A laboratory refrigerator without a floor drain sheds about 0.8 L of meltwater a day, which must be caught in its machine bay and dried off by a hot refrigerant line; 2,000 vessels are needed a year. The vessel stands on a 1.5 mm steel floor with two 6.5 mm holes, 200 mm apart across the cabinet, and from the point midway between them the line's loops reach 58 mm to the rear, 83 mm forward, 138 mm right and 128 mm left, with their underside 3 mm above the steel. A 19 mm hose ends 8 mm above the steel, 72 mm to the rear, and must dip into the water to act as an air trap; the condensing unit stands 183 mm forward, the rear covers 139 mm back, other lines cross 126 mm up, and the cabinet is sometimes rolled about.

Drying depends on the hot line lying in the water, so the floor has to fit under it. At 2 mm thick, it leaves 1 mm below the loops. The hose then ends 6 mm above the floor and is sealed once about 0.4 L has gathered (0.065 m² x 6 mm).

The tray is 220 x 320 mm at the rim and 50 mm high. It goes round loops and hose, and holds about 0.066 m² x 48 mm = 3.2 L to the brim, or some four days of meltwater if drying stops.

It is injection moulded in polypropylene, which does not rust and has no seams to leak. The walls are 2 mm like the floor and lean out by 4 degrees, so the tray leaves the mould easily. Two tapered pegs, 5 mm long, drop into the steel floor's holes and keep the tray in place under the line without screws through its bottom.

CAD program (FreeCAD, mm):

```python
"""Condensate tray."""

import math

import FreeCAD as App
import Part
from FreeCAD import Vector

TRAY = (220, 320, 50)
PEG = 5
PEG_PITCH = 200
MOULDED = 2
TAPER = math.tan(math.radians(4))


def rounded_rectangle(length, width, radius, z):
    x, y = length / 2 - radius, width / 2 - radius
    centres = [Vector(x, y, z), Vector(-x, y, z), Vector(-x, -y, z), Vector(x, -y, z)]
    arcs = [
        Part.makeCircle(radius, centre, Vector(0, 0, 1), 90 * i, 90 * (i + 1))
        for i, centre in enumerate(centres)
    ]
    edges = []
    for arc, following in zip(arcs, arcs[1:] + arcs[:1]):
        side = Part.makeLine(arc.Vertexes[-1].Point, following.Vertexes[0].Point)
        edges += [arc, side]
    return Part.Wire(edges)


def tapered_body(inset):
    length, width, radius = TRAY[0] - 2 * inset, TRAY[1] - 2 * inset, 15 - inset
    draft = (TRAY[2] - inset) * TAPER
    bottom = rounded_rectangle(length - 2 * draft, width - 2 * draft, radius - draft, inset)
    top = rounded_rectangle(length, width, radius, TRAY[2])
    body = Part.makeLoft([bottom, top], True, True)
    bottom_edges = [e for e in body.Edges if e.CenterOfMass.z < inset + 0.01]
    return body.makeFillet(5 - inset, bottom_edges)


dish = tapered_body(0).cut(tapered_body(MOULDED))
pegs = [
    Part.makeCone(PEG / 2 - 0.2, PEG / 2, PEG, Vector(0, y, -PEG))
    for y in (-PEG_PITCH / 2, PEG_PITCH / 2)
]

result = dish.multiFuse(pegs).removeSplitter()
Part.show(result)
```
